Under a robot's wrist a small circuit board and a tool connector need a housing. The datum is the wrist centre, x toward the hand, z up. The housing hangs on the flat underside of a fork at z = -31, which is 38 mm wide and rounded about the upright wrist axis. M3 threads open downward there at x = 35, y = ±13. A slot in the fork, 5 mm wide and 4 deep, runs back from the axis and should be closed. The fork ends at x = 39, and from there a barrel of 57 mm diameter lies along the x axis, and from x = 86 the tool turns. The board covers x 43 to 74 and y -12.5 to 16.5, underside at z = -36, with screw holes at x = 57 and 70, y = 13. The connector, 15 x 6 mm, faces -y at x = 57, z = -30, and is plugged by hand. Wires come down on the wrist axis. Indoors, 200 a year.

This is a thin box with bosses, a side window and a saddle-shaped top edge. Printing it in PA12 powder gives all of that without a tool, and the plastic keeps the board insulated.

Floor and walls are 1.5 mm thick. The outline repeats the fork's 38 mm width and round back, and ends at x = 77, 9 mm short of the turning tool. The lower front edge is rounded by 8 mm. The side walls rise to z = -22.5 beside the barrel and keep 0.4 mm from it.

Two 9 mm bosses take the M3 screws straight up to the fork, so tightening them doesn't bend the floor. The board lies on two 6 mm bosses with pilot holes for tapping screws, and on a ledge along its other edge. A tongue 4.6 mm wide, 3.6 high and 1.5 thick closes the rear mouth of the fork's slot. The window has 0.2 mm of play at each end of the connector, which is glued in.

The model, in OpenSCAD:

```openscad
// Wrist tray.

$fn = 96;
eps = 0.01;

WRIST_TO_FLANGE = 89;
CHEEK_T = 4;  // thickness of the fork's lower cheek, and so the depth of its slot
MODULE_D = 57;
GEAR_END = -24;
MOTOR_ROOM = 23.5;
BACK_T = 2.5;
MODULE_L = MOTOR_ROOM + BACK_T - GEAR_END;
SIDES = [-1, 1];

TAIL_SLOT_W = 5;
BEND_OUTPUT_Z = -27;
FORK_FACE = WRIST_TO_FLANGE - MODULE_L;
FORK_BACK = 31;
FORK_HALF_W = 19;
FORK_LOW = BEND_OUTPUT_Z - CHEEK_T;
TRAY_SCREWS = [for (side = SIDES) [(FORK_FACE + FORK_BACK) / 2, side * 13]];
TRAY_LOW = -41;
TRAY_END = 77;
TRAY_WALL = 1.5;
TRAY_NOSE_R = 8;
WRIST_BOARD = [43, 74, -12.5, 16.5];
WRIST_BOARD_Z = -36;
WRIST_BOARD_SCREWS = [[57, 13], [70, 13]];
SOCKET_X = 57;
SOCKET_Z = -30;
SOCKET_W = 15;
SOCKET_H = 6;

SCREW_D = 3.4;
SCREW_HEAD_D = 6.72;
BOARD_SCREW_D = 1.7;
WALL_OVERLAP = 0.001;  // joins the screw bosses to the side walls that they touch


// A block between these faces, its upright edges rounded by r.
module block(x0, x1, y0, y1, z0, z1, r = 0) {
    translate([0, 0, z0])
        linear_extrude(z1 - z0)
            if (r > 0)
                hull()
                    for (x = [x0 + r, x1 - r], y = [y0 + r, y1 - r])
                        translate([x, y]) circle(r);
            else
                translate([x0, y0]) square([x1 - x0, y1 - y0]);
}

// The space within the tray's rounded nose.
module round_tray_nose(inset) {
    low = TRAY_LOW + inset;
    end = TRAY_END - inset;
    r = TRAY_NOSE_R - inset;
    rotate([90, 0, 0])
        linear_extrude(2 * MODULE_D, center = true)
            hull() {
                translate([-MODULE_D, low]) square([MODULE_D, -low]);
                translate([end - r, low + r]) circle(r);
                translate([end - 1, -1]) square(1);
            }
}

module room() {
    intersection() {
        block(0, TRAY_END - TRAY_WALL, TRAY_WALL - FORK_HALF_W, FORK_HALF_W - TRAY_WALL, TRAY_LOW, 0, 2.5);
        round_tray_nose(TRAY_WALL);
    }
}

module body() {
    block(FORK_FACE + 0.3, TRAY_END, -FORK_HALF_W, FORK_HALF_W, FORK_LOW, -22.5, 4);

    translate([0, 0, TRAY_LOW])
        linear_extrude(FORK_LOW - TRAY_LOW)
            hull() {
                circle(FORK_HALF_W);
                for (side = SIDES)
                    translate([TRAY_END - 4, side * (FORK_HALF_W - 4)]) circle(4);
            }

    // a tongue closes the slot in the fork's cheek
    translate([0, 0, FORK_LOW])
        linear_extrude(CHEEK_T - 0.4)
            intersection() {
                circle(FORK_HALF_W);
                translate([-MODULE_D, -(TAIL_SLOT_W - 0.4) / 2])
                    square([MODULE_D, TAIL_SLOT_W - 0.4]);
            }
}

module shell() {
    difference() {
        body();
        translate([0, 0, TRAY_LOW + TRAY_WALL])
            cylinder(h = 20, r = FORK_HALF_W - TRAY_WALL);
        room();
        translate([FORK_FACE, 0, 0])
            rotate([0, 90, 0])
                cylinder(h = 50, d = MODULE_D + 0.8, $fn = 192);
    }
}

module supports() {
    for (p = TRAY_SCREWS)
        translate([p[0], p[1], TRAY_LOW])
            cylinder(h = FORK_LOW - TRAY_LOW, d = 9 + 2 * WALL_OVERLAP);
    for (p = WRIST_BOARD_SCREWS)
        translate([p[0], p[1], TRAY_LOW])
            cylinder(h = WRIST_BOARD_Z - TRAY_LOW, d = 6);
    block(WRIST_BOARD[0], WRIST_BOARD[1], WRIST_BOARD[2] - 1, WRIST_BOARD[2] + 1, TRAY_LOW, WRIST_BOARD_Z);
}

module screw_holes() {
    sink = (SCREW_HEAD_D - SCREW_D) / 2;
    for (p = TRAY_SCREWS)
        translate([p[0], p[1], TRAY_LOW - eps]) {
            cylinder(h = 11, d = SCREW_D);
            cylinder(h = sink + eps, r1 = SCREW_HEAD_D / 2 + eps, r2 = SCREW_D / 2);
        }
    for (p = WRIST_BOARD_SCREWS)
        translate([p[0], p[1], TRAY_LOW - eps])
            cylinder(h = 6, d = BOARD_SCREW_D);
}

module wrist_tray() {
    difference() {
        intersection() {
            union() {
                shell();
                supports();
            }
            round_tray_nose(0);
        }
        block(SOCKET_X - SOCKET_W / 2 - 0.2, SOCKET_X + SOCKET_W / 2 + 0.2, -25, -15,
              SOCKET_Z - SOCKET_H / 2, SOCKET_Z + SOCKET_H / 2 + 0.4);
        screw_holes();
    }
}

wrist_tray();
```
